- Keeps spray from a steered front wheel of a pavement robot off the body. It turns and bounces with the wheel.
- Datum: the wheel's hub at the tyre's middle plane.
- Tyre: radius 97.5 mm, 56 mm wide.
- Cover the tread at least from 30 degrees above the hub in front, over the top, to hub height behind.
- A reflector ring on the wheel's outer face, up to radius 70, should stay visible.
- Mount: a steel plate, 5 mm thick, whose free face lies 34.5 mm inboard, with two M4 threads 77 mm above the hub, 8 mm ahead and 8 mm behind.
- The wheel arch leaves room up to radius 115 at the middle and 40 mm to either side at full travel and lock, but not for both at once: the hood's shoulders must be rounded.
- It goes on from above with the wheel in place.
- Rain, grit and light knocks. It is seen, and white.
- 50 a year.

The hood could leave a two-part mould through its open side if its flat sides had draft and the two screw holes were drilled afterwards, but 50 a year won't pay for one. I print it in PA12 and paint it white.

The wall is 2.5 mm. The crown's outer radius is 111 mm, which leaves 11 mm over the tread for grit. The sides stand 37 mm from the middle, so 6.5 mm stays free beside the tyre, but only 1.5 mm where the steel plate stands between them. Their lower edge follows a 69.5 mm radius: it covers the sidewall and leaves nearly all of the reflector in view. That edge is open below, so the guard drops over the wheel.

In front the hood ends about 39 mm above the hub. Behind, where the tyre throws its water, it runs on to about 27 mm below it.

The inboard side lies flat against the steel plate, and two 4.5 mm holes take the M4 screws.

The part in build123d (millimetres):

```python
"""Right mudguard."""

import functools
from build123d import *

AFT = (-1, 0, 0)
IN = (0, -1, 0)
DOWN = (0, 0, -1)
HANGING = (Align.CENTER, Align.CENTER, Align.MAX)
CLEARANCE = {3: 3.4, 4: 4.5, 5: 5.5, 6: 6.6}
THIN_WALL = 2.5
GUARD_R, GUARD_HALF, GUARD_SIDE_R, GUARD_LIP_R = 111, 37, 84, 69.5
GUARD_FRONT = ((45, 53), (64, 41.5), (85, 36.5), (112, 42))  # x, z from the hub
GUARD_REAR = ((-69.3, 5), (-78, -12), (-95, -23), (-116, -28))
GUARD_SCREW_X, GUARD_SCREW_Z = 8, 77


def facing(origin, way, x_dir=None):
    """A place whose Z points this way."""
    return Plane(origin, x_dir=x_dir, z_dir=way).location


def each(points, way):
    return [facing(point, way) for point in points]


def side_plane(y):
    """A sketch plane at y whose axes are x and z; it extrudes toward -Y."""
    return Plane.XZ.offset(-y)


def pegs(places, d, length, mode=Mode.ADD):
    """Cylinders that run from each place against its Z."""
    with Locations(*places):
        Cylinder(d / 2, length, align=HANGING, mode=mode)


def holes(places, d, depth):
    pegs(places, d, depth, Mode.SUBTRACT)


def guard_section(inset):
    """The mudguard's section, as radius and distance from the tyre's middle plane."""
    r, half = GUARD_R - inset, GUARD_HALF - inset
    with BuildSketch() as section:
        with BuildLine():
            Polyline((GUARD_SIDE_R, half), (40 - inset, half), (40 - inset, -half), (GUARD_SIDE_R, -half))
            Spline((GUARD_SIDE_R, -half), (r, 0), (GUARD_SIDE_R, half), tangents=((1, 0), (0, 1), (-1, 0)))
        make_face()
    return section.sketch


GUARD_SCREWS = [(x, GUARD_SCREW_Z) for x in (-GUARD_SCREW_X, GUARD_SCREW_X)]


@functools.cache
def make_left_mudguard():
    """About the hub."""
    with BuildPart() as guard:
        for inset, mode in ((0, Mode.ADD), (THIN_WALL, Mode.SUBTRACT)):
            revolve(Plane((0, 0, 0), x_dir=DOWN, z_dir=AFT) * guard_section(inset), Axis.Y, mode=mode)
        with BuildSketch(side_plane(0)):
            with BuildLine():
                lip = ThreePointArc(GUARD_REAR[0], (0, GUARD_LIP_R), GUARD_FRONT[0])
                Spline(*GUARD_FRONT, tangents=(lip % 1, (1, 0.35)))
                Spline(*GUARD_REAR, tangents=(-(lip % 0), (-1, -0.15)))
                Polyline(GUARD_FRONT[-1], (GUARD_R + 5, 0), (GUARD_R + 5, -GUARD_R - 5), (-GUARD_R - 5, -GUARD_R - 5), GUARD_REAR[-1])
            make_face()
        extrude(amount=GUARD_HALF + 1, both=True, mode=Mode.SUBTRACT)
        holes(each([(x, -GUARD_HALF, z) for x, z in GUARD_SCREWS], IN), CLEARANCE[4], THIN_WALL)
    return guard.part


left = make_left_mudguard()

with BuildPart() as right:
    add(left)
    mirror(about=Plane.XZ, mode=Mode.REPLACE)

result = right.part
```
